An operator's console swings by hand on two upright swivels. Each has a steel spindle turning in a steel housing, and this part goes between them.

- Housing: bore 42.00 mm, 60 mm deep. Its top face is the datum.
- Spindle: 35.86 mm. Play should stay below 0.1 mm, or the screen wobbles.
- A steel disc, 50 mm across at its hub, turns with the spindle. Its underside is 3 mm above the datum and must be carried.
- A fixed stop pin, 10 mm across, stands up from the housing 31 mm from the axis.
- An M8 set screw in the housing, 30 mm below the datum, presses on the spindle in a groove 33 mm across and 9 mm wide.
- Loads: 250 N m of tilt and 450 N down.
- Dust, and nobody will grease it.
- 300 a year.

Steel on steel would gall without grease, so the bush is phosphor bronze, turned from cored bar in two chuckings. It fills the housing's full 60 mm, because length is what resists tilt: 6 x 250,000/(36 x 63²) = 10.5 MPa at the edge, easy for bronze at hand speed.

A flange 3 mm thick carries the disc. At 50 mm across it matches the disc's hub and stays 1 mm clear of the stop pin.

The outside is 42.07 mm, a press fit of 0.07. Pressing closes the bore by nearly as much, so I turn it to 36.00 and about 0.07 of play is left on the spindle.

One 9 mm hole through the wall lets the set screw reach the spindle. Chamfers of 0.5 mm lead the bush into the housing and the spindle into the bush.

The model, in build123d:

```python
"""Swivel bush. Z runs up its axis, from 8 mm above the housing's top face."""

from typing import NamedTuple
from build123d import *

RIGHT = (1, 0, 0)
LOW, HIGH = (Align.CENTER, Align.CENTER, Align.MIN), (Align.CENTER, Align.CENTER, Align.MAX)
CUT = Mode.SUBTRACT


def about(middle, size):
    return middle - size / 2, middle + size / 2


class Screws(NamedTuple):
    """A set of like screws or dowels: the way their heads look, where they bear, and how deep they are sunk."""
    standard: str
    d: int
    length: int
    way: tuple
    points: list
    sink: float = 0

    def seats(self, place=Location()):
        return [place * Location(Plane(point, z_dir=self.way)) for point in self.points]

    def mirrored(self):
        return self._replace(way=(-self.way[0], *self.way[1:]), points=[(-x, y, z) for x, y, z in self.points])


GRUB = "ISO4026"
CLEARANCE = {3: 3.4, 4: 4.5, 5: 5.5, 6: 6.6, 8: 9, 10: 11}
COUNTERBORE = {4: 7.8, 5: 9.5, 6: 11}
LEAD_IN = 0.5
SPINDLE_D = 36
GROOVE_D = 33
BUSH_PRESS = 0.07
BUSH_D, BUSH_FLANGE_D, BUSH_FLANGE_T = 42, 50, 3
SWIVEL_Z = about(-38, 60)
FRICTION_SCREW = Screws(GRUB, 8, 20, RIGHT, [(GROOVE_D / 2 + 20, 0, sum(SWIVEL_Z) / 2)])


def rounded(corners):
    """The outline through corners (u, v) or (u, v, radius)."""
    with BuildSketch() as outline:
        Polygon(*[c[:2] for c in corners], align=None)
        for u, v, *radius in corners:
            if radius:
                fillet(outline.vertices().sort_by_distance((u, v, 0))[0], radius[0])
    return outline.sketch


def turned(profile):
    """A profile of (radius, z), revolved about z."""
    revolve(Plane.XZ * rounded(profile), Axis.Z)


def clear(screws, place=Location()):
    """Clearance holes and counterbores for a set of screws."""
    with Locations(*screws.seats(place)):
        Cylinder(CLEARANCE[screws.d] / 2, screws.length, align=HIGH, mode=CUT)
        if screws.sink:
            Cylinder(COUNTERBORE[screws.d] / 2, screws.sink, align=LOW, mode=CUT)


def bush_profile():
    bore, outside, flange, (low, high) = SPINDLE_D / 2, (BUSH_D + BUSH_PRESS) / 2, BUSH_FLANGE_D / 2, SWIVEL_Z
    return [(bore, low), (outside - LEAD_IN, low), (outside, low + LEAD_IN), (outside, high), (flange, high), (flange, high + BUSH_FLANGE_T), (bore + LEAD_IN, high + BUSH_FLANGE_T), (bore, high + BUSH_FLANGE_T - LEAD_IN)]


with BuildPart() as bush:
    turned(bush_profile())
    clear(FRICTION_SCREW)

result = bush.part
```
